Under the open service bay of a liquid-handling instrument we need a chute. It catches leaks and leads them out at the front, and the calibrant bottle leaves through it.

Datum: the front wall's inner face, the bay's centreline and the bay's lower edge.

- The bay is 116 mm wide and has no floor. Its back sheet's rear face is 38 mm behind the datum.
- The bottle, 46 mm across, hangs with its centre 2 mm behind the datum and its base 36 mm up. It must sink 100 mm to clear its dip tube, then come forward.
- The front panel's slot is 77 mm wide at its narrowest, with its bottom 73 mm down. The panel's face is 23.5 mm ahead, its back 3.5 mm.
- The front wall is 1.5 mm thick. Its opening follows the chute's outline with 0.5 mm to spare all round.
- 4.1 mm holes: front wall, 49 mm either side, 50 mm down; bay's back, 40 mm either side, 8 mm up.
- Two 8 mm screw heads stand behind the wall, 52 mm to the left, 22 and 78 mm down.

Liquids: water, methanol, ethanol, acetonitrile; up to 100 mL at once. 500 a year.

Polypropylene withstands all four solvents. A funnel, trough and back wall in one watertight piece suit injection moulding, with 3 mm walls that thin to 1.3 mm at the sides of the spout's lip.

- **Funnel.** It is 125 mm wide outside and reaches 17 mm up round the bay's lower end, so drips from the bay's walls land inside. It widens only above the upper screw head.
- **Trough.** Below that it is 76 mm wide, to pass the front panel's slot. The 70 mm inside leaves the bottle 12 mm on each side. The floor lies about 5 mm below the bottle's base when the bottle has sunk 100 mm.
- **Spout.** A lip with 14 mm sides ends 8.5 mm beyond the front panel's face, which keeps a hanging drop, about 5 mm across, off the panel. The underside falls forwards at 1.5 degrees, so clinging solvent runs to the lip and drips there. Drafted for the mould's front half, like the spout's sides, it would rise 0.8 mm towards the lip and lead slow drips back behind the panel; the rear half forms it instead. The lip thus hangs 0.8 mm lower than the trough's front end, and the front wall's opening has only 0.5 mm to spare. The designers of the front wall and the front panel are therefore asked to make the opening and the slot each 1 mm deeper, so that the lip passes through both.
- **Draft.** The inside widens forward at 1.5 degrees all the way, so one core forms it and pulls out at the front. The same draft tilts the floor, which falls 1.8 mm over its 70 mm.
- **Fixing.** Two ears behind the front wall and the back wall itself take the rivets.

The model, in FreeCAD:

```python
"""Leak chute.

The origin is on the front wall's inner face and the bay's centreline, 72 mm below the bay's lower edge.
Seen from the front, x points left and y up; z, which the code calls UP, points to the rear.
"""

import math

import FreeCAD as App
import Part
from FreeCAD import Vector

UP = Vector(0, 0, 1)

DEPTH = 600
SHEET = 1.5
FRONT_IN, FRONT = DEPTH / 2, DEPTH / 2 + SHEET
BAY_W = 116
BAY_D = 38
BAY_BACK = FRONT_IN - BAY_D
CHUTE_W, CHUTE_H, FUNNEL_W, FUNNEL_Z, SPOUT_L, SPOUT_H = 76, 89, 125, (58, 68), 32, 14
WALL = 3
DRAFT = 1.5
SLOPE = math.tan(math.radians(DRAFT))
# The angle by which the chute's side turns outwards into the funnel
TURN = math.atan2((FUNNEL_W - CHUTE_W) / 2, FUNNEL_Z[1] - FUNNEL_Z[0])
CHUTE_RIVETS = [Vector(s * y, z, FRONT_IN - x) for x, y, z in ((FRONT, 49, 22), (BAY_BACK + SHEET, 40, 80)) for s in (-1, 1)]


def rounded_rectangle(w, h, r, centre, z):
    x, y = w / 2 - r, h / 2 - r
    corners = ((x, y), (-x, y), (-x, -y), (x, -y))
    arcs = [
        Part.makeCircle(r, Vector(centre[0] + cx, centre[1] + cy, z), UP, 90 * i, 90 * (i + 1))
        for i, (cx, cy) in enumerate(corners)
    ]
    edges = []
    for i, arc in enumerate(arcs):
        following = arcs[(i + 1) % 4]
        edges += [arc, Part.makeLine(arc.Vertexes[-1].Point, following.Vertexes[0].Point)]
    return Part.Wire(edges)


def slab(w, h, r, low, high, centre=(0, 0)):
    d = (high - low) * SLOPE
    return Part.makeLoft([
        rounded_rectangle(w, h, r, centre, low),
        rounded_rectangle(w - 2 * d, h - 2 * d, r - d, centre, high),
    ], True, True)


def polygon(points):
    return Part.makePolygon(points + points[:1])


def chute_half(inset=0, rise=0, z=0):
    """Corners of the outline's half at +x, from the bottom up."""
    shift = inset * math.tan(TURN / 2)
    return [
        Vector(CHUTE_W / 2 - inset, inset, z),
        Vector(CHUTE_W / 2 - inset, FUNNEL_Z[0] + shift, z),
        Vector(FUNNEL_W / 2 - inset, FUNNEL_Z[1] + shift, z),
        Vector(FUNNEL_W / 2 - inset, CHUTE_H + rise - inset, z),
    ]


def chute_outline(inset=0, rise=0, z=0):
    half = chute_half(inset, rise, z)
    return polygon(half + [Vector(-p.x, p.y, p.z) for p in half[::-1]])


def chute_body(height, inset=0, rise=0):
    """The outline drawn to the rear and in, with a cone where the funnel begins."""
    d = height * SLOPE
    low = chute_half(inset, rise)
    high = chute_half(inset + d, rise, height)
    bend = low[1]
    start, middle, end = [
        Vector(bend.x + d * math.cos(a), bend.y + d * math.sin(a), height)
        for a in (math.pi, math.pi - TURN / 2, math.pi - TURN)
    ]
    low_bottom, low_top = Vector(0, low[0].y, 0), Vector(0, low[3].y, 0)
    high_bottom, high_top = Vector(0, high[0].y, height), Vector(0, high[3].y, height)

    sides = [
        [low_bottom, low[0], high[0], high_bottom],
        [low[0], low[1], start, high[0]],
        [low[1], low[2], high[2], end],
        [low[2], low[3], high[3], high[2]],
        [low[3], low_top, high_top, high[3]],
        [low_bottom] + low + [low_top],
    ]
    faces = [Part.Face(polygon(side)) for side in sides]
    faces.append(Part.makeLine(bend, start).revolve(bend, Vector(0, 0, -1), math.degrees(TURN)))
    faces.append(Part.Face(Part.Wire([
        Part.Arc(start, middle, end).toShape(),
        Part.makeLine(end, high[2]),
        Part.makeLine(high[2], high[3]),
        Part.makeLine(high[3], high_top),
        Part.makeLine(high_top, high_bottom),
        Part.makeLine(high_bottom, high[0]),
        Part.makeLine(high[0], start),
    ])))
    faces += [face.mirror(Vector(0, 0, 0), Vector(1, 0, 0)) for face in faces]
    return Part.Solid(Part.Shell(faces)).removeSplitter()


def chute_room():
    spout = Part.makeLoft([
        chute_outline(WALL, 10),
        chute_outline(WALL - SPOUT_L * SLOPE, 10, -SPOUT_L),
    ], True, True)
    return chute_body(BAY_D, WALL, 10).fuse(spout).removeSplitter()


def spout_outline(inset=0, z=0):
    """The sides and top draw in by the inset; the underside falls by it, so that drips run to the lip."""
    x = CHUTE_W / 2 - inset
    return polygon([
        Vector(-x, -inset, z),
        Vector(x, -inset, z),
        Vector(x, SPOUT_H - inset, z),
        Vector(-x, SPOUT_H - inset, z),
    ])


chute = chute_body(BAY_D + WALL)
rim = Part.makeLoft([chute_outline(), chute_outline(WALL * SLOPE, 0, -WALL)], True, True)
chute = chute.fuse(rim).removeSplitter()
spout = Part.makeLoft([spout_outline(), spout_outline(SPOUT_L * SLOPE, -SPOUT_L)], True, True)
chute = chute.fuse(spout).removeSplitter()
chute = chute.fuse(slab(BAY_W, 18, 3, 0, WALL, (0, CHUTE_RIVETS[0].y))).removeSplitter()
chute = chute.cut(chute_room())
for rivet in CHUTE_RIVETS:
    chute = chute.cut(Part.makeCylinder(4.2 / 2, 6, rivet))

result = chute.removeSplitter()
Part.show(result)
```
